- This panel keeps heat in at the end wall of a water bath where the sensors and the heater come through.
- Datum: the middle of the wall's top edge, seen from outside. A flange there overhangs the wall by 11 mm.
- A cable grommet, 38 mm across, is centred 25.5 mm down.
- Two sensor nuts, 18.5 mm across corners, sit 107 mm to the right, at 61.5 and 136.5 mm down.
- A sheet-metal cover over the heater's terminals starts 126.5 mm down and is 160 mm wide.
- The wall is 248 mm wide.
- Bath at up to 95 °C, air outside at about 20 °C. Nothing loads the panel.
- It goes on after grommet, nuts and sensors.
- Quantity: 200 a year.

Everything that sticks out of this wall has to stay reachable, so the panel covers only the clear field between the fittings. Needled glass wool felt stands the heat and is die-cut flat.

It is 10 mm thick and so stays under the 11 mm flange. On 0.02 m² it cuts the loss from about 15 W to 4 W, taking 10 W/m²K at the surface.

The panel is 186 mm wide, which leaves nearly 5 mm beside the sensor nuts. It is symmetrical, so either face can go to the wall; the cost is a bare strip on the side without sensors. It ends 2 mm above the terminal cover.

The grommet gets a notch 42 mm wide, open at the top. A closed hole with the same 2 mm gap would leave a strip of only 0.5 mm above it, which would tear.

CAD program (build123d, mm):

```python
"""Sensor end insulation. It ends above the heater's cover.

Drawn lying flat, with the wall's outer face at z = 0. Seen from outside, x runs to the right and y up from the table
under the instrument; the brief's datum, the middle of the wall's top edge, is x = 0, y = TANK_TOP = 221.5.
"""

from build123d import *

DECK = 240  # height of the bath deck
RIM_DROP = 10
TANK_T, TANK_FLOOR = 1, 45
GASKET_T = 10
GASKET_SQUEEZE = 3
FLANGE_T = 1.5
TANK_TOP = DECK - RIM_DROP - GASKET_T + GASKET_SQUEEZE - FLANGE_T
SENSOR_Y = 107
FIBRE_Z = 196
FIBRE_PORT = 32
COVER_TOP = 95
WOOL_T = 10


def outline(*points):
    """A face from corners (x, y) or (x, y, radius), anticlockwise."""
    with BuildSketch() as face:
        Polygon(*[p[:2] for p in points], align=None)
        for x, y, radius in (p for p in points if len(p) == 3):
            fillet(face.vertices().sort_by_distance((x, y, 0))[0], radius)
    return face.sketch


TANK_BOTTOM = TANK_FLOOR - TANK_T
WOOL_LOW = TANK_BOTTOM - WOOL_T
WOOL_HIGH = TANK_TOP - 4


def wool(face, *openings):
    """A panel of needled glass wool, lying flat."""
    with BuildPart() as panel:
        with BuildSketch():
            add(face)
            for opening in openings:
                add(opening, mode=Mode.SUBTRACT)
        extrude(amount=WOOL_T)
    return panel.part


def notch(middle, half, edge, floor):
    """Four corners of a notch in an edge that runs toward +x; with a negative half, toward -x."""
    return [(middle - half, edge), (middle - half, floor), (middle + half, floor), (middle + half, edge)]


def wall_wool(half, low=WOOL_LOW, bottom=(), top=()):
    return outline((-half, low), *bottom, (half, low), (half, WOOL_HIGH), *top, (-half, WOOL_HIGH))


room = FIBRE_PORT / 2 + 5

result = wool(wall_wool(SENSOR_Y - 14, COVER_TOP + 2, top=notch(0, -room, WOOL_HIGH, FIBRE_Z - room)))
```
